- One of four landing legs of a 1.8 kg quadcopter. Datum: frame axis x = 0, floor z = 0.
- Above it, the lower plate's underside at z 157 ends at x 70.4. An arm's sole carries on flush to about x 77, with a slot 2.6 × 8.2 mm at x 74.
- Two M2.5 screws pass up at (65, ±10) into threads that start at z 158.6. Each has a 6 mm plain washer under a spring washer, and is set to 300 N, where the spring lies flat.
- The foot must stand at least 128 mm out, so the craft does not tip on a 30° bank.
- Loads at the foot: 55 N up, or 20 N up with 10 N across.
- It should give on landing, and break before the arm does.
- Grass, damp, sun; 80,000 a year.

A leg that gives lowers the landing force, so this one is ABS rather than a stiffer glass-filled plastic. It bows out to a toe at x 156, clear of the 128 mm needed.

The section is an I, 12 mm wide with a 4 mm web, pocketed from both sides. It is moulded on its side and parted on the middle plane; one slide forms the head's top face. Cross ribs tie the flanges, and a dished window lightens the corner under the head.

The foot pries the head down at the screws. The head therefore runs out to x 77.5, and bearing at x 75 holds each screw to 55 × 74.5 / 10 / 2 = 205 N, below the 300 N preload. A 6 mm washer on a 2.9 mm hole puts 14 MPa on the ABS. The ABS creeps under that, and the spring washer follows it to keep the screw tight.

A tongue, 2.4 × 8 × 2 mm, places the leg before the screws start. The ears thicken from 4 mm at their tips toward the flank.

The model, in build123d:

```python
"""Leg."""

import functools
from math import radians, tan
from build123d import *

STAND = 157  # floor to the underside of the lower plate
DRAFT, RIB_DRAFT = 1, 0.6
LEAD_IN, PLAY = 0.3, 0.1  # chamfer of a mouth or tip; clearance a side where one moulding locates another piece
HEAD_D = 4.5
CLEAR_D = 2.9  # ISO 273 medium
LEG_SCREWS = ((65, 10), (65, -10))
HEEL_END_X = 77.5
TONGUE_X, TONGUE = 74, (2.4, 8, 2)  # on the leg's head, in a slot of the heel
WINDOW_R = 0.5
LEG_W, LEG_WEB, LEG_EDGE_R, FLOOR_R = 12, 4, 0.5, 1
LEG_INNER = ((143, 0), (140, 47), (128.5, 85), (108, 118), (69, 141.5))
LEG_OUTER = ((150.3, 6), (147.5, 49), (137, 88), (120, 124.5), (76.5, 156))
KNEE_R, TOE, SOLE_R = 12, (156, 1.8), 0.8
HEAD_X, HEAD_EAR_X, HEAD_W, HEAD_CORNER = (58.5, HEEL_END_X), (60, 70), 27.5, 2.5
HEAD_T, EAR_FALL = 4, 6  # at the ears' tips; degrees by which they thicken toward the flank
SCREW_SEAT_T, SCREW_SEAT_W, SCREW_SEAT_R = 3.8, 7.4, 0.5
HEAD_CORE_X, HEAD_CORE = 66, (7, 3, 6)  # cores the head from above: length, width, depth
LEG_WINDOW, WINDOW_CORNER = ((70.8, 151.6), (76.4, 151.6), (88.3, 143), (86.4, 138.9), (70.8, 144.7)), 2.2
DISH = ((61.4, 152.4), (78.6, 152.4), (90.4, 143.9), (87.2, 136.8), (69.4, 143.2))
DISH_CORNER, DISH_DEPTH, DISH_SLOPE, DISH_BLEND = 3.4, 3.2, 35, 1.8
LEG_RIBS = (((144, 48), 8, 2.2), ((133, 87), 22, 2.2), ((112, 124), 48, 2.4), ((91.5, 138), 62, 10))  # middle, slant, thickness
LEG_BAYS = ((2.3, 1.2), (2.3, 1.2), (2.3, 1.8), (2.8, 2.2))  # flange and corner radius of the pocket below each rib
LEG_CORE_HOLES, LEG_CORE_D, LEG_CORE_DEPTH = ((91.9, 136), (93.5, 139.1)), 2.2, 5.2
BACK_NOTCH_X, BACK_NOTCH_R, BACK_NOTCH_DEPTH = 93.5, 0.9, 0.5  # a shallow round groove across the back
DOWN = (Align.CENTER, Align.CENTER, Align.MAX)


def nearest(sketch, point):
    return sketch.vertices().sort_by_distance((*point, 0))[0]


@functools.cache
def leg_profile():
    with BuildSketch() as profile:
        with BuildLine():
            shin = ThreePointArc(*LEG_INNER[:3])
            thigh = TangentArc(LEG_INNER[2], LEG_INNER[3], tangent=shin % 1)
            TangentArc(LEG_INNER[3], LEG_INNER[4], tangent=thigh % 1)
            Polyline(LEG_INNER[4], (HEAD_X[0] + 1, STAND - HEAD_T - 0.6), (HEAD_X[0] + 1, LEG_OUTER[4][1]), LEG_OUTER[4], LEG_OUTER[3])
            back = ThreePointArc(*LEG_OUTER[:3])
            TangentArc(LEG_OUTER[2], LEG_OUTER[3], tangent=back % 1)
            Polyline(LEG_OUTER[0], TOE, (TOE[0], 0), LEG_INNER[0])
        make_face()
        fillet(nearest(profile, LEG_OUTER[3]), KNEE_R)
        fillet([nearest(profile, p) for p in (LEG_INNER[4], LEG_OUTER[0])], 3)
        fillet([nearest(profile, p) for p in (TOE, (TOE[0], 0), LEG_INNER[0])], SOLE_R)
    return profile.sketch


def leg_pocket(bay):
    """The room between the flanges and two ribs, counted from the foot."""
    flange, radius = LEG_BAYS[bay]
    with BuildSketch() as rooms:
        add(leg_profile())
        offset(amount=-flange - radius, kind=Kind.INTERSECTION)
        for middle, slant, thick in LEG_RIBS[:bay + 1]:
            with Locations(middle):
                Rectangle(2 * LEG_W, thick + 2 * radius, rotation=slant, mode=Mode.SUBTRACT)
    with BuildSketch() as pocket:
        add(rooms.faces().sort_by(Axis.Y)[-2])
        offset(amount=radius)
    return pocket.sketch


@functools.cache
def make_leg():
    pockets = [leg_pocket(bay) for bay in range(len(LEG_BAYS))]
    flank = Plane.XZ.offset(LEG_W / 2)
    with BuildPart() as leg:
        # One half of the I-section, drafted from the middle plane
        with BuildSketch(Plane.XZ):
            add(leg_profile())
        extrude(amount=LEG_W / 2, taper=RIB_DRAFT)
        fillet(leg.faces().sort_by(Axis.Y)[0].edges(), LEG_EDGE_R)
        with BuildPart(mode=Mode.SUBTRACT) as cores:
            with BuildSketch(flank):
                add(pockets)
            extrude(amount=-(LEG_W - LEG_WEB) / 2, taper=DRAFT)
            fillet(cores.edges().group_by(Axis.Y)[-1], FLOOR_R)
        with BuildSketch(flank):
            with Locations(*LEG_CORE_HOLES):
                Circle(LEG_CORE_D / 2)
        extrude(amount=-LEG_CORE_DEPTH, taper=DRAFT, mode=Mode.SUBTRACT)
        with BuildPart(mode=Mode.SUBTRACT) as dish:
            with BuildSketch(flank) as mouth:
                Polygon(*DISH, align=None)
                fillet(mouth.vertices(), DISH_CORNER)
            extrude(amount=-DISH_DEPTH, taper=DISH_SLOPE)
            fillet(dish.edges().group_by(Axis.Y)[-1], DISH_BLEND)
        with BuildSketch(flank) as window:
            Polygon(*LEG_WINDOW, align=None)
            fillet(window.vertices(), WINDOW_CORNER)
            knee, shoulder = map(Vector, LEG_OUTER[3:])
            back = (knee - shoulder).normalized()
            with Locations(shoulder + back * (BACK_NOTCH_X - shoulder.X) / back.X + back.rotate(Axis.Z, 90) * (BACK_NOTCH_R - BACK_NOTCH_DEPTH)):
                Circle(BACK_NOTCH_R)
        extrude(amount=-LEG_W / 2, taper=DRAFT, mode=Mode.SUBTRACT)

        # Head, which lies under the lower plate and the arm's heel
        with BuildSketch(Plane.XY.offset(STAND), mode=Mode.PRIVATE) as head:
            lean = LEG_W / 2 * tan(radians(DRAFT))
            Polygon((HEAD_X[0], 0), (HEAD_X[0] + lean, -LEG_W / 2 - lean), *[(x, -HEAD_W / 2) for x in HEAD_EAR_X], (HEAD_X[1] - lean, -LEG_W / 2 - lean), (HEAD_X[1], 0), align=None)
            fillet(head.vertices().group_by(Axis.Y)[0], HEAD_CORNER)
        with BuildPart():
            with BuildSketch(Plane.YZ.offset(HEAD_X[0])):
                root = STAND - HEAD_T - (HEAD_W - LEG_W) / 2 * tan(radians(EAR_FALL))
                Polygon((0, STAND), (-HEAD_W / 2, STAND), (-HEAD_W / 2, STAND - HEAD_T), (-LEG_W / 2, root), (0, root - lean), align=None)
            extrude(amount=HEAD_X[1] - HEAD_X[0], dir=(1, 0, 0))
            extrude(head.sketch, 2 * HEAD_T, dir=(0, 0, -1), mode=Mode.INTERSECT)
            with BuildPart(mode=Mode.SUBTRACT) as seat:
                with BuildSketch(Plane.XY.offset(STAND - SCREW_SEAT_T)):
                    x, y = LEG_SCREWS[1]
                    SlotCenterPoint((x, y - HEAD_D), (x, y), SCREW_SEAT_W)
                extrude(amount=HEAD_T, dir=(0, 0, -1))
                fillet(seat.edges().group_by(Axis.Z)[-1], SCREW_SEAT_R)
        mirror(about=Plane.XZ)
        with Locations(*[(x, y, STAND) for x, y in LEG_SCREWS]):
            Cylinder(CLEAR_D / 2, HEAD_T, align=DOWN, mode=Mode.SUBTRACT)
        with BuildPart(mode=Mode.SUBTRACT) as core:
            with BuildSketch(Plane((HEAD_CORE_X, 0, STAND))):
                SlotOverall(*HEAD_CORE[:2])
            extrude(amount=-HEAD_CORE[2], taper=DRAFT)
            fillet(core.edges().group_by(Axis.Z)[0], FLOOR_R)
        with BuildSketch(Plane((TONGUE_X, 0, STAND))):
            RectangleRounded(*TONGUE[:2], WINDOW_R + PLAY)
        extrude(amount=TONGUE[2], taper=DRAFT)
        chamfer(leg.edges().group_by(Axis.Z)[-1], LEAD_IN)
    return leg.part


result = make_leg()
```
